A piston with two rubber U-cups and a plastic guide ring, all for a 40 mm bore, runs inside this tube. Air for the far chamber flows along its outside.

- It is clamped with 4.7 kN between two shoulders 96.5 mm apart, each 42 mm across. Four notches, 8 mm wide, interrupt the rear one.
- Spigots of 39.95 mm enter it by 5 mm at the front and 2.5 mm at the rear. The front one has an O-ring, 1.5 mm cord on a 37.6 mm root, 2.5 mm from the shoulder.
- The surrounding tube is 43.2 mm inside; the passage between needs at least 12.6 mm². Assembly is through a thread with a 42.2 mm core.
- Proof pressure is 15 bar, from inside or outside.
- A magnet in the piston must work switches beyond the tube.
- The seals enter from the front end. Free, their lips measure about 40.5 mm.
- 2,000 a year.

The shoulders and the thread's core both point to 42 mm outside. That gives a 1 mm wall and leaves 80 mm² for air. I take drawn 304 tube, face it to 96.5 mm and hone the bore for the seals. It is non-magnetic enough for the switches and needs no coating.

Pressure from inside causes 1.5 x 20 / 1 = 30 MPa. Pressure from outside is the case to watch in a thin tube: the collapse formula for a long tube gives about 62 bar, four times proof.

Both ends open to 40.7 mm with a 20° cone, which gathers the 40.5 mm lips and leads the O-ring in. Making the ends alike means that the tube can't be fitted the wrong way round. The cones narrow the end faces, and the notches take about a quarter of the rear one, so some 63 mm² bears there: 4,700 / 63 = 75 MPa.

The model, in FreeCAD:

```python
"""Liner. The honed tube that the piston runs in, alike at both ends"""

import math
import FreeCAD as App
import Part
from FreeCAD import Vector

BODY_L = 135
CAP_L = 12.5
CAP_AT = BODY_L - CAP_L
BORE, LINER_D = 40, 42
LEAD_ANGLE, LEAD = 20, 0.7  # lead-ins that seals pass, and what they add to the diameter
LINER_AT = 15
LINER_SEAT = 11
LINER_L = CAP_AT - LINER_SEAT - LINER_AT


def turned(outline):
    """Revolves an outline of (diameter, z) corners about the z axis."""
    points = [Vector(d / 2, 0, z) for d, z in outline]
    section = Part.Face(Part.makePolygon(points + points[:1]))
    return section.revolve(Vector(0, 0, 0), Vector(0, 0, 1), 360)


def lead_in(large, small):
    """Length of the cone that leads a seal from one diameter to the other."""
    return (large - small) / 2 / math.tan(math.radians(LEAD_ANGLE))


liner = turned([(BORE + LEAD, 0), (LINER_D, 0), (LINER_D, LINER_L), (BORE + LEAD, LINER_L), (BORE, LINER_L - lead_in(LEAD, 0)), (BORE, lead_in(LEAD, 0))])

result = liner
Part.show(result)
```
